A drone's filming lens sits in a holder, and this cradle lets the holder tilt between two walls whose inner faces are 25.2 mm apart. Measure y up from the optical axis and z forward from the filter's face. The holder runs from z = -7.1 to -18; its lower flanks slope at 45 degrees to a flat 8.6 mm wide at y = -11.5, with a keel 5 mm wide, 1.3 deep and 5 long at the front. On each side an M2 pivot screw enters 5 mm at (y -11.7, z -10.2) and a clamping screw 4.2 mm at (-9.8, -17.2). Two M1.4 screws come from the front at (±9.7, -8.4), 3.7 mm deep. The lens unit must not slide out backwards; its back is at z = -21.3 and reaches down to y = -9.2. Its body, down to y = -9.7, ends at z = -19.2, where a board 21.8 mm wide begins, down to y = -9.5. The tilting head weighs about 20 g. 300 a year.

The holder's sloping flanks already centre it, so the cradle is a trough of the same shape, 25.2 mm wide to fill the space between the walls. I sinter it in PA12: it is tough, takes formed threads, and needs no supports under the hook.

The floor is 2.7 mm thick at the front and thins to 1.3 mm beside the hook at the holder's back. A slot 1.5 mm deep takes the keel and leaves 1.2 mm below. The keel has 0.2 mm of play on each side, since the flanks centre the holder; the slot's closed end stops the holder from sliding back.

All the screws form their own threads. The M2 pilots are 1.7 mm across, 5.6 mm deep at the pivot and 4.8 mm at the clamp, so each screw has 0.6 mm to spare at its tip.

A hook 6.4 mm wide and 1 mm thick rises behind the lens unit, with 0.1 mm of play, and overlaps its back by 0.9 mm. The lens and holder drop in from above in front of it.

CAD program (CadQuery, mm):

```python
"""Lens base."""

from math import acos, cos, radians, sin, tan
import cadquery as cq

M2_PILOT = 1.7
M14_PILOT = 1.15
M14_L = 5
PLAY = 0.2
SIDES = (1, -1)
CAGE_X = 15.6
CAGE_T = 3
TILT = 15
CLAMP_R = 7.2
PIVOT_BELOW, PIVOT_BEHIND = 11.7, 10.2
HOLDER_FRONT, HOLDER_BACK, HOLDER_HALF = 7.1, 18, 11.5
LENS_HALF = 9.7
SENSOR_Z = 19.2
SENSOR_T = 0.6
SHIELD_T = 1.5
HOLDER_EDGE = [(0, 12.2, 3), (6.5, 11.5, 1), (HOLDER_HALF, 7.3, 1), (HOLDER_HALF, -4.3, 0.5), (4.3, -HOLDER_HALF, 0.5)]
KEEL_W, KEEL_H, KEEL_L = 5, 1.3, 5  # keys the holder to the base
HOOK_W, HOOK_T, HOOK_TOP = 6.4, 1, -8.3  # stops the lens unit behind
CRADLE_HALF, CRADLE_TOP, CRADLE_LOW, CRADLE_BACK = CAGE_X - CAGE_T, -6, -14.2, 19
EARS = [(s * x, y) for s in SIDES for x, y in ((8.2, 8.2), (9.7, -8.4))]


def outline(plane, corners):
    """A closed wire on a workplane, within (x, y, radius) corners."""
    bends = []
    for before, (x, y, radius), after in zip(corners[-1:] + corners[:-1], corners, corners[1:] + corners[:1]):
        tip = cq.Vector(x, y)
        a, b = (cq.Vector(*before[:2]) - tip).normalized(), (cq.Vector(*after[:2]) - tip).normalized()
        half = acos(max(-1, a.dot(b))) / 2
        run = radius / tan(half)
        bends.append((tip + a * run, tip + (a + b).normalized() * (radius / sin(half) - radius), tip + b * run) if radius else (tip, None, tip))
    last = bends[-1][2]
    wire = plane.moveTo(last.x, last.y)
    for start, middle, end in bends:
        wire = wire.lineTo(start.x, start.y)
        if middle is not None:
            wire = wire.threePointArc((middle.x, middle.y), (end.x, end.y))
    return wire.close()


def both_sides(half):
    """The corners of a symmetric outline, from those of its +x half."""
    return half + [(-x, y, r) for x, y, r in half[::-1] if x]


CLAMP_AT = (CLAMP_R * sin(radians(TILT)) - PIVOT_BELOW, -CLAMP_R * cos(radians(TILT)) - PIVOT_BEHIND)

side = [(CRADLE_TOP, -HOLDER_FRONT, 0), (CRADLE_LOW, -HOLDER_FRONT, 1), (CRADLE_LOW, -12.6, 3), (-12.6, -CRADLE_BACK, 1.5), (CRADLE_TOP - 1, -CRADLE_BACK, 1.5), (CRADLE_TOP, -14, 3)]
stop, under = -SENSOR_Z - SENSOR_T - SHIELD_T - PLAY / 2, -LENS_HALF - PLAY
hook = [(CRADLE_LOW + 0.2, -13, 0), (-HOLDER_HALF - PLAY, -13, 0), (-HOLDER_HALF - PLAY, -HOLDER_BACK - PLAY, 0), (under, -CRADLE_BACK, 0), (under, stop, 0), (HOOK_TOP, stop, 0),
        (HOOK_TOP, stop - HOOK_T, 0.4), (under - 1.4, stop - HOOK_T, 1), (-13.6, -CRADLE_BACK, 3)]

front = cq.Workplane("XY", origin=(0, 0, -HOLDER_FRONT))
holder = outline(front, both_sides(HOLDER_EDGE)).extrude(-CRADLE_BACK)
keel = (
    cq.Workplane("XY")
    .box(KEEL_W + 2 * PLAY, KEEL_H + PLAY, KEEL_L, centered=(True, False, False))
    .translate((0, -HOLDER_HALF - KEEL_H - PLAY, -HOLDER_FRONT - KEEL_L))
)
base = (
    outline(cq.Workplane("YZ"), side)
    .extrude(CRADLE_HALF, both=True)
    .cut(holder)
    .cut(keel)
    .union(outline(cq.Workplane("YZ"), hook).extrude(HOOK_W / 2, both=True))
)
base = base.cut(
    cq.Workplane("XY", origin=(0, 0, -HOLDER_FRONT))
    .pushPoints([(x, y) for x, y in EARS if y < 0])
    .circle(M14_PILOT / 2)
    .extrude(-M14_L)
)
for s in SIDES:
    for point, depth in ((CLAMP_AT, 4.8), ((-PIVOT_BELOW, -PIVOT_BEHIND), 5.6)):
        base = base.cut(
            cq.Workplane("YZ", origin=(s * CRADLE_HALF, 0, 0))
            .pushPoints([point])
            .circle(M2_PILOT / 2)
            .extrude(-s * depth)
        )

result = base
```
